Between a plug-in probe and the leaf spring that carries it sits this small block. Take the probe's axis and the rear end of its flat tang as datum: the tang's underside is 1.0 mm below the axis, the probe's casing ends 4.3 mm ahead of the datum, and an M2 screw from below enters the tang 2 mm ahead. Behind the datum, a socket strip 4.3 x 4.2 x 2 mm has to stand with its underside 2.46 above the axis to meet the probe's pins, and the leaf, 7.6 wide and 0.3 thick, lies with its top face 2.5 below the axis, starts at the datum and is clamped over 4.25 mm by two M1.6 screws 3.8 apart. Both leaf and probe must sit square. There is 5.0 mm free above the axis and 5.2 below, the leaf brings 19 N·mm, and 2,000 are made a year.

Probe, socket and leaf all locate on this block, so their faces are milled on one piece of 6061-T6, 8 mm wide.

It has a step shape. The front ledge, 4 mm long and 2.3 thick, carries the tang 1.0 mm below the axis and stops 0.3 mm short of the casing. The rear block fills the height between leaf and socket, so the socket bonded on top lines up with the probe's pins.

Both steps fall on the datum plane. The upper one is a shoulder for the tang's end, the lower one, 0.8 mm high, a shoulder for the leaf's end, so both sit square before their screws are tightened.

A 2.1 mm hole clears the M2 screw, which makes the probe removable from below. The two M1.6 threads go right through the rear block, which needs no blind tapping.

CAD program (FreeCAD, mm):

```python
"""Pickup holder. The solid's x runs rearward and its z up from the probe's axis; the datum, the rear end of the tang, lies at x = 35 (SUPPORT_END)."""

import FreeCAD as App
import Part
from FreeCAD import Vector

MARKS_X = (-30, -18.5, -16)
SKID_X = -20.5
STROKE = 12.5
OVERRUN = 0.75
LEFT_END = MARKS_X[0] - SKID_X - OVERRUN
RIGHT_END = LEFT_END + STROKE + 2 * OVERRUN
FRAME_X = 36
FRAME_WALL = 4
CARRIAGE_X = FRAME_X - FRAME_WALL - RIGHT_END  # its right face
FOOT_L = 5.5
CASING_END = 30.7
LEVER_T = 1.21
CORE_H = 1
ARMATURE = (3, 1.8, 0.6)
AIR_GAP = 0.25
SUPPORT_END = 35
TANG_Z = -1
DECK_TOP = LEVER_T / 2 + ARMATURE[2] + AIR_GAP + CORE_H
HOLDER_FROM, HOLDER_W, HOLDER_FOOT = CASING_END + 0.3, 8, -3.3
TANG_SCREW_X = (HOLDER_FROM + SUPPORT_END) / 2
LEAF_Z = -2.5
CLAMP_L = 4.25
LEAF_SCREW_Y = 1.9
LEAF_END = CARRIAGE_X - SKID_X - FOOT_L + CLAMP_L  # the leaf's ends butt on shoulders, which square the pickup
LEAF_SCREWS_X = (SUPPORT_END + CLAMP_L / 2, LEAF_END - CLAMP_L / 2)

end = SUPPORT_END + CLAMP_L
points = [(HOLDER_FROM, HOLDER_FOOT), (SUPPORT_END, HOLDER_FOOT), (SUPPORT_END, LEAF_Z), (end, LEAF_Z), (end, DECK_TOP),
          (SUPPORT_END, DECK_TOP), (SUPPORT_END, TANG_Z), (HOLDER_FROM, TANG_Z)]
profile = Part.makePolygon([Vector(x, -HOLDER_W / 2, z) for x, z in points + points[:1]])
holder = Part.Face(profile).extrude(Vector(0, HOLDER_W, 0))

hole_from = HOLDER_FOOT - 1
hole_l = DECK_TOP + 1 - hole_from
holes = [Part.makeCylinder(1.05, hole_l, Vector(TANG_SCREW_X, 0, hole_from))]
for y in (-LEAF_SCREW_Y, LEAF_SCREW_Y):
    holes.append(Part.makeCylinder(0.8, hole_l, Vector(LEAF_SCREWS_X[0], y, hole_from)))

result = holder.cut(holes)
Part.show(result)
```
